A field rover judges plant colour with a camera-like sensor that has to look forward over the rest of its equipment. Design its support, five a year.

Heights are from the deck's top. The sensor's centre is at 127.5 mm. Its board is 30 x 30 mm, with four holes on a 25.6 mm square for 2.2 mm screws from behind. Two solar panels, each 30 x 25 mm and 3 g, lie flat at 90.5 mm, one to each side. Each one's long way points sideways, with its middle 24 mm from the centre line, and it is glued from below.

The deck is 4 mm acrylic. Two 2.9 x 13 mm thread-forming screws come up through it, 12 mm to each side of the centre line. Nothing may stand higher than 180 mm.

A branch may push the sensor backwards with 20 N. Sun, dust and splashes.

The branch decides the post. Just above the foot the lever is 115.5 mm, so a 15 mm round post sees 20 x 115.5 / 331 = 7 MPa if solid. If only a 1.2 mm skin carried it, that would be 14 MPa. PETG bears this along its layers but much less across them, so the mast is printed lying down, with layers running up the post.

The foot is 16 x 34 mm and 12 mm high. The screws enter it 13 - 4 = 9 mm and share 20 x 127.5 / 8 = 319 N, which is to be tested.

At the top, a 41 mm square frame, 9 mm thick, surrounds the sensor's board. Its 32 mm window clears the board by 1 mm a side, and four corner lugs take the screws.

Two ledges reach 17 mm sideways, which gives each panel 8 mm of glued overlap. They taper from 7 to 2.5 mm.

The part in FreeCAD (millimetres):

```python
"""Mast."""

import FreeCAD as App
import Part
from FreeCAD import Vector

PILOT_D, PILOT_DEPTH, BOSS_HEIGHT = 2.3, 10, 12  # for 2.9 thread-forming screws
MAST_D = 15
MAST_H = 148
FRAME_W, FRAME_T, FRAME_RIM, FRAME_CORNER = 41, 9, 4.5, 4
FRAME_Z = MAST_H - FRAME_W / 2
FOOT_W, FOOT_SCREW_Y = 34, 12
EYE_SEAT = 3
EYE_HOLES = 25.6
LEDGE_H, LEDGE_REACH, LEDGE_W, LEDGE_TIP, LEDGE_ROOT = 90.5, 17, 11, 2.5, 7  # carry the mast's panels

X, Z = Vector(1, 0, 0), Vector(0, 0, 1)


def rounded_box(length, width, height, corner, radius, axis):
    """Box from its low corner, with the edges along axis rounded."""
    box = Part.makeBox(length, width, height, corner)
    edges = [e for e in box.Edges if abs((e.Vertexes[1].Point - e.Vertexes[0].Point).dot(axis)) > 0.1]
    return box.makeFillet(radius, edges)


window = FRAME_W - 2 * FRAME_RIM
frame = rounded_box(FRAME_T, FRAME_W, FRAME_W, Vector(-FRAME_T / 2, -FRAME_W / 2, FRAME_Z - FRAME_W / 2), FRAME_CORNER, X)
frame = frame.makeFillet(1.5, [e for e in frame.Edges if abs(abs(e.CenterOfMass.x) - FRAME_T / 2) < 0.001])
frame = frame.cut(rounded_box(FRAME_T + 2, window, window, Vector(-FRAME_T / 2 - 1, -window / 2, FRAME_Z - window / 2), 1, X))

# corner lugs for the colour sensor
lugs = []
for sy in (-1, 1):
    for sz in (-1, 1):
        pad = (EYE_HOLES + 1) / 2
        block = (window - 2) / 2
        lug = rounded_box(5, 6.4, 6.4, Vector(EYE_SEAT - 5, sy * pad - 3.2, FRAME_Z + sz * pad - 3.2), 2.5, X)
        lug = lug.fuse(Part.makeBox(5, 4, 4, Vector(EYE_SEAT - 5, sy * block - 2, FRAME_Z + sz * block - 2)))
        hole = Part.makeCylinder(0.85, 7, Vector(EYE_SEAT - 6, sy * EYE_HOLES / 2, FRAME_Z + sz * EYE_HOLES / 2), X)
        lugs.append(lug.cut(hole))

post = Part.makeCylinder(MAST_D / 2, MAST_H - FRAME_W)
neck = Part.makeCone(MAST_D / 2, FRAME_T / 2 - 0.5, 3, Vector(0, 0, MAST_H - FRAME_W))

foot = rounded_box(MAST_D + 1, FOOT_W, BOSS_HEIGHT, Vector(-(MAST_D + 1) / 2, -FOOT_W / 2, 0), 3, Z)

ledge_points = [
    Vector(-LEDGE_W / 2, -LEDGE_REACH, LEDGE_H),
    Vector(-LEDGE_W / 2, -LEDGE_REACH, LEDGE_H - LEDGE_TIP),
    Vector(-LEDGE_W / 2, 0, LEDGE_H - LEDGE_ROOT),
    Vector(-LEDGE_W / 2, LEDGE_REACH, LEDGE_H - LEDGE_TIP),
    Vector(-LEDGE_W / 2, LEDGE_REACH, LEDGE_H),
]
ledge = Part.Face(Part.makePolygon(ledge_points + ledge_points[:1])).extrude(Vector(LEDGE_W, 0, 0))

mast = frame.multiFuse(lugs + [post, neck, foot, ledge]).removeSplitter()
for y in (-FOOT_SCREW_Y, FOOT_SCREW_Y):
    mast = mast.cut(Part.makeCylinder(PILOT_D / 2, PILOT_DEPTH, Vector(0, y, 0)))

result = mast
Part.show(result)
```
